An LED 2 mm across lies in the tip of each of a quadcopter's four arms and shines outward; this piece covers it and lets its light out, in dry air with light knocks, 800,000 a year. With x outward from the rotor's axis and z up from the floor, the tip's top is a flat 5.5 wide at z = 20.4 that ends at x = 12.6, split by a channel 2.1 wide in which the LED lies from x = 7.3 to 11.5 and which has a floor at z = 19.5 beyond x = 11.6; a wall round the gears, also topped at 20.4, ends at x = 5.5. The upper shell comes down last with a notch 5.7 wide that ends at z = 21.47 over x = 6.1 to 7.1, and a guard's arch, 5.6 wide with its underside at z = 21.95, passes over x = 7.1 to 8.1.

Clear polycarbonate passes the light and stands knocks at an exposed tip. Moulding forms the cover in one piece.

The body is a round-shouldered bar 5.4 wide with its top at z = 21.9, so the guard's arch clears it and puts no load on it. It runs on to x = 13.8 and turns down over the tip's end, so light leaves outward as well as upward.

Two keys under it, one at each end of the LED, enter the channel 0.03 tight. They hold the cover in place until the upper shell arrives, and they leave the LED's length free.

Inboard, a neck with its top at z = 21.5 passes under the shell's notch, which presses it down by 0.03, so no glue or screw is needed. A narrower tail, 3.4 wide, runs on to x = 4.8 and rests on the gear wall. The gate sits on that tail, out of sight.

The part in FreeCAD (millimetres):

```python
"""Lamp cover. It lies on the arm's tip and the gears' fence, keyed into the lamp's channel at both ends, and carries none of the guard's load."""

import FreeCAD as App
import Part
from FreeCAD import Vector

SEAM = 19.5  # where the shells part
WALL = 1.0
SQUEEZE = 0.03  # how far a rib, pad or barb is drawn into what it presses on
ARM_END = 7.1
TIP_END = 12.6
TIP_FLOOR = 18.3
TIP_WEB_W = 4.0
TIP_TOP = 20.4
TIP_TIE = 1.0
LAMP_SLOT = 2.1
LAMP_X = 7.3
COVER_W, COVER_TOP, COVER_ROUND, COVER_END = 5.4, 21.9, 1.3, 13.8
COVER_TAIL, COVER_TAIL_W, COVER_NECK_TOP = 4.8, 3.4, 21.5  # the upper shell's end wall presses on its neck


def hood(width, top, radius, start, end, foot=SEAM):
    """A round-shouldered bar along an arm's tip."""
    bar = Part.makeBox(end - start, width, top - foot, Vector(start, -width / 2, foot))
    shoulders = [e for e in bar.Edges if e.CenterOfMass.z > top - 0.01 and e.BoundBox.YLength < 0.01]
    return bar.makeFillet(radius, shoulders)


neck, nose = ARM_END - WALL - 0.05, TIP_END + 0.05
cover = hood(COVER_W, COVER_TOP, COVER_ROUND, ARM_END + 0.05, COVER_END, TIP_TOP)
cover = cover.makeFillet(0.7, [e for e in cover.Edges if e.CenterOfMass.x > COVER_END - 0.01 and e.CenterOfMass.z > TIP_TOP + 0.05])
web_w = TIP_WEB_W - 0.2
parts = [Part.makeBox(COVER_END - nose, web_w, TIP_TOP - TIP_FLOOR, Vector(nose, -web_w / 2, TIP_FLOOR))]

# Neck, tail and keys
parts.append(hood(COVER_W, COVER_NECK_TOP, 0.7, neck, ARM_END + 0.05, TIP_TOP))
parts.append(hood(COVER_TAIL_W, COVER_TOP - 0.1, 0.7, COVER_TAIL, neck, TIP_TOP))
key_w = LAMP_SLOT + SQUEEZE
for start, end in ((neck + 0.1, LAMP_X - 0.1), (TIP_END - TIP_TIE, nose)):
    key = Part.makeBox(end - start, key_w, TIP_TOP - SEAM - 0.1, Vector(start, -key_w / 2, SEAM + 0.1))
    parts.append(key.makeChamfer(0.2, [e for e in key.Edges if abs(e.CenterOfMass.z - SEAM - 0.1) < 0.01 and e.BoundBox.YLength < 0.01]))

result = cover.multiFuse(parts).removeSplitter()
Part.show(result)
```
